Please design the piece that anchors a push-pull cable in the end of a tube. The cable couples the two hips of a walking brace and puts up to 1,460 N on its anchor, in both directions, at every step.

The tube is 35 mm outside with a 0.8 mm wall. Measure from its end face. The cable's end fitting is threaded M14 × 1 and runs through along the tube's axis, with its own 5 mm nut in front. The fitting reaches 25 mm into the tube. Two M5 screws come in from opposite sides, 13 mm inside the end face, through clearance holes in the tube and in the housing round it.

That housing is slid on afterwards with a 35.3 mm bore, so nothing may stand out beyond the tube's outside. In front of the end face there are 5 mm for your piece. It sees sweat at worst. We need 20 a year.

The cable pushes as well as pulls, so the plug needs a shoulder against going into the tube and the cross screws against coming out. It is turned from 7075-T6 and anodised.

A flange, 35 mm across and 3 mm thick, butts on the tube's end and still passes the housing's bore. Behind it the body is 33 mm, 0.2 mm clear of the tube all round. The M14 × 1 thread is 8 mm long: 1,460 N on half of π × 13 × 8 mm² is about 9 MPa.

Beyond the thread the bore opens to 23 mm. Two flats, 17 mm apart, are then milled on the body to save weight. As the bore is wider than that, only two prongs remain there, one under each screw. They are 5 mm thick at the middle, which gives each M5 a full diameter of thread, and each screw takes 730 N.

The part in build123d (millimetres):

```python
"""Cable plug. z = 0 is the flange's front, and z runs into the tube: its end face is at z = 3, the cross screws at z = 16."""

import math
from build123d import *

PLUG_AT = 56
PLUG_FLANGE = 3
PLUG_L = 22
CROSS_AT = 72
TUBE_D = 35
TUBE_WALL = 0.8
HUB_D = 14


def runs(corners, closed=False):
    """Straights (a, b) and bends (a, b, middle, radius, angle) through corners (u, v, radius)."""
    n, out = len(corners), []
    points = [Vector(c[0], c[1]) for c in corners]
    for k, p in enumerate(points):
        r = corners[k][2] if len(corners[k]) > 2 and (closed or 0 < k < n - 1) else 0
        if not r:
            out.append((p, p))
            continue
        before, after = (p - points[k - 1]).normalized(), (points[(k + 1) % n] - p).normalized()
        angle = math.atan2(before.cross(after).Z, before.dot(after))
        if abs(angle) < 1e-6:
            out.append((p, p))
            continue
        reach = r * math.tan(abs(angle) / 2)
        out.append((p - before * reach, p + after * reach, p + (after - before).normalized() * r * (1 / math.cos(angle / 2) - 1), r, math.degrees(angle)))
    chain = []
    for k, bend in enumerate(out):
        if len(bend) > 2:
            chain.append(bend)
        if (closed or k < n - 1) and (out[(k + 1) % n][0] - bend[1]).length > 1e-6:
            chain.append((bend[1], out[(k + 1) % n][0]))
    return chain


def outline(corners):
    """A face bounded by corners (u, v) or (u, v, radius)."""
    face = Face(Wire([Edge.make_line(*r) if len(r) == 2 else Edge.make_three_point_arc(r[0], r[2], r[1]) for r in runs(corners, True)]))
    return face if face.normal_at().Z > 0 else -face


def outer_face(x, *spots):
    """Places for holes that are drilled inward."""
    return [Location((x, *at), (0, 90, 0)) for at in spots]


def turned(profile):
    """A body of revolution about z, from (radius, z) corners."""
    with BuildPart() as piece:
        with BuildSketch(Plane.XZ):
            add(outline(profile))
        revolve(axis=Axis.Z)
    return piece.part


PLUG_D, PLUG_THREAD, PLUG_BORE, PLUG_FLATS = TUBE_D - 2 * TUBE_WALL - 0.4, 8, 23, 17
CABLE_PLUG = [(HUB_D / 2, 0), (TUBE_D / 2, 0), (TUBE_D / 2, PLUG_FLANGE), (PLUG_D / 2, PLUG_FLANGE), (PLUG_D / 2, PLUG_L - 1), (PLUG_D / 2 - 1, PLUG_L), (PLUG_BORE / 2, PLUG_L),
              (PLUG_BORE / 2, PLUG_THREAD), (HUB_D / 2, PLUG_THREAD)]  # M14 x 1

with BuildPart() as plug:
    add(turned(CABLE_PLUG))
    with BuildSketch(Plane.XY.offset(PLUG_FLANGE)):  # two flats, for lightness
        Circle(TUBE_D)
        Rectangle(2 * TUBE_D, PLUG_FLATS, mode=Mode.SUBTRACT)
    extrude(amount=PLUG_L, mode=Mode.SUBTRACT)
    with Locations(*outer_face(0, (0, CROSS_AT - PLUG_AT))):  # M5
        Hole(2.5)

result = plug.part
```
